- Purpose: to make cooling water run fast along the copper in a sputter cathode's channel, at 1 m/s or more with 1 L/min.
- Datum: the cathode's axis and its flat back, z 0, with z into the copper.
- Channel: 6 wide and 15 deep, on a radius of 11.4. It runs from 128° through 270° round to 52°.
- At its mouth is a rebate 7 wide and 2.2 deep with round ends, whose end centres lie at 158° and 22°.
- A flat steel yoke closes the back. Water enters and leaves through liners of 4 mm bore in it, at the channel's two ends, and these must stay free.
- The water is deionised, at 20 °C and 3.4 bar. It takes up 780 W and must stay below 10 µS/cm.
- The copper wall may reach about 90 °C (estimate).
- Quantity: 60 a year.

In the open channel, 6 x 15 = 90 mm², 1 L/min moves at only 0.2 m/s. The baffle fills the middle and leaves 0.5 mm at both walls and at the floor. About 15 mm² remains, so the water runs at 16,700 / 15 = 1.1 m/s, right against the copper.

The wall is therefore 5 thick and 14.5 high. A foot of 6.9 x 2 lies in the rebate, and the yoke keeps it there. The foot centres the wall to 0.05 mm, which matters with gaps this thin. It has 0.2 play in height, so the floor gap can't close below 0.3.

The end centres lie 30° short of the water holes. The foot's round end then clears the 4 mm bore by about 0.4 mm.

PEEK gives the water no ions, forms no corroding pair with copper and stands 90 °C. At 60 a year it is milled from plate; a mould wouldn't pay.

The model, in FreeCAD:

```python
"""Water baffle. It fills the cathode's channel but for a thin gap along floor and walls, where the water runs fast. The yoke keeps its foot in the rebate."""

import FreeCAD as App
import Part
from FreeCAD import Vector
from math import atan2, cos, degrees, hypot, radians, sin


def polar(radius, angle):
    return Vector(radius * cos(radians(angle)), radius * sin(radians(angle)), 0)


WATER_HOLES = [(-7, 9), (7, 9)]
CHANNEL, CHANNEL_GAP, BAFFLE_FOOT, BAFFLE_SHORT = (6, 15), 0.5, (7, 2), 30  # wide, deep; the gap round the baffle; its foot; degrees left open at each end


def arc_slot(radius, start, sweep, width):
    middle, end = start + sweep / 2, start + sweep
    inner, outer = radius - width / 2, radius + width / 2
    start_tip = polar(radius, start) + polar(width / 2, start - 90)
    end_tip = polar(radius, end) + polar(width / 2, end + 90)
    arcs = [
        Part.Arc(polar(outer, start), polar(outer, middle), polar(outer, end)),
        Part.Arc(polar(outer, end), end_tip, polar(inner, end)),
        Part.Arc(polar(inner, end), polar(inner, middle), polar(inner, start)),
        Part.Arc(polar(inner, start), start_tip, polar(outer, start)),
    ]
    return Part.Face(Part.Wire([arc.toShape() for arc in arcs]))


def water_channel(width, short=0):
    """The long way round the cathode's axis from one water hole to the other, less so many degrees at each end."""
    x, y = WATER_HOLES[0]
    start = degrees(atan2(y, x)) + short
    return arc_slot(hypot(x, y), start, 540 - 2 * start, width)


foot = water_channel(BAFFLE_FOOT[0] - 0.1, BAFFLE_SHORT).extrude(Vector(0, 0, BAFFLE_FOOT[1]))
body = water_channel(CHANNEL[0] - 2 * CHANNEL_GAP, BAFFLE_SHORT).extrude(Vector(0, 0, CHANNEL[1] - CHANNEL_GAP))
baffle = foot.fuse(body).removeSplitter()

result = baffle
Part.show(result)
```
